Warm nitrogen dries the discs in a spin rinse dryer. This part spreads it from one heater to eight nozzles.

- It sits on a flat pad, 32 x 220 mm, over a 1.5 mm silicone gasket that is cut to suit and squeezed to 1.3 mm.
- Datum: the pad's middle. Nozzle inlets, 9.7 mm across, lie on the centreline at 26 mm pitch, the outer ones at ±91 mm. Each nozzle's bore is 1.2 mm.
- The pad has ten M4 threads, at ±11.5 mm across and 0, ±52 and ±104 mm along.
- The heater screws into the rear end by a G1/4 nose 11 mm long, with an 11 x 2 O-ring. It is 36 mm across, weighs about 1 kg and has its centre of mass 65 mm behind that end.
- Behind the pad, the bowl's wall lies 9.1 mm below the pad's top.
- Behind the datum, a purge fitting at 78 mm and a pressure switch at 26 mm have G1/8 threads 7 mm long.
- Gas: up to 90 °C, and 5 bar if a regulator fails.
- Make 150 a year.

One long chamber has to feed eight nozzles evenly, and the same block has to carry the heater. It is milled from 316L flat bar, because the thread bears a steady 1 kg x 9.81 x 0.065 m = 0.6 N m at 90 °C, where a plastic would creep.

- **Chamber:** a round-ended slot, 12 x 192 mm and 14 mm deep, just covers the outer nozzle inlets. Its section of 168 mm² is over 18 times the eight bores' 9 mm², so little pressure is lost along it.
- **Thickness, 22 mm:** 8 mm remains over the chamber, enough for the 7 mm threads of fitting and switch.
- **Heater port:** at half thickness its axis lies 12.3 mm above the pad, so the heater clears the bowl by 3.4 mm. The mouth is countersunk to 16.5 mm as the O-ring's seat.
- **Screws:** at 5 bar the chamber's 2,270 mm² lifts with 1,135 N, or 114 N on each of ten M4 screws.

CAD program (OpenSCAD, mm):

```openscad
// Gas manifold.

$fn = 96;
eps = 0.01;

CLEAR_4 = 4.5;  // clearance hole
G18 = 9.73;  // pipe threads G1/8, G1/4
G14 = 13.16;
G14_PITCH = 1.337;
G14_TAP_DRILL = 11.8;
DRILL_POINT = 118;
PAD_W = 32;
PAD_L = 220;
PAD_SCREWS = [for (x = [-11.5, 11.5], k = [-2:2]) [x, 52 * k]];
MANIFOLD_T = 22;
PLENUM_W = 12;
PLENUM_L = 192;
PLENUM_H = 14;
PURGE_Y = 78;
SWITCH_Y = 26;
HEATER_NOSE = 11;
HEATER_RING_SEAT = 16.5;

// Slot with round ends, along y.
module slot(wide, long) {
    hull()
        for (s = [-1, 1])
            translate([0, s * (long - wide) / 2])
                circle(d = wide);
}

// G1/4 blind thread, drilled two pitches deeper, from its mouth along +z.
module feed(depth) {
    drilled = depth + 2 * G14_PITCH;
    point = G14_TAP_DRILL / 2 / tan(DRILL_POINT / 2);
    seat = (HEATER_RING_SEAT - G14) / 2;  // seat of the heater's O-ring
    rotate_extrude()
        polygon([
            [0, -eps],
            [HEATER_RING_SEAT / 2 + eps, -eps],
            [G14 / 2, seat],
            [G14 / 2, depth],
            [G14_TAP_DRILL / 2, depth],
            [G14_TAP_DRILL / 2, drilled],
            [0, drilled + point]
        ]);
}

module manifold(port_ys) {
    difference() {
        translate([-PAD_W / 2, -PAD_L / 2, 0])
            cube([PAD_W, PAD_L, MANIFOLD_T]);

        translate([0, 0, -eps])
            linear_extrude(PLENUM_H + eps)
                slot(PLENUM_W, PLENUM_L);

        for (p = PAD_SCREWS)
            translate([p[0], p[1], -eps])
                cylinder(d = CLEAR_4, h = MANIFOLD_T + 2 * eps);

        // G1/4 in a manifold's rear end
        translate([0, PAD_L / 2, MANIFOLD_T / 2])
            rotate([90, 0, 0])
                feed(HEATER_NOSE + 2.5);

        for (y = port_ys)
            translate([0, y, PLENUM_H - eps])
                cylinder(d = G18, h = MANIFOLD_T - PLENUM_H + 2 * eps);
    }
}

manifold([PURGE_Y, SWITCH_Y]);
```
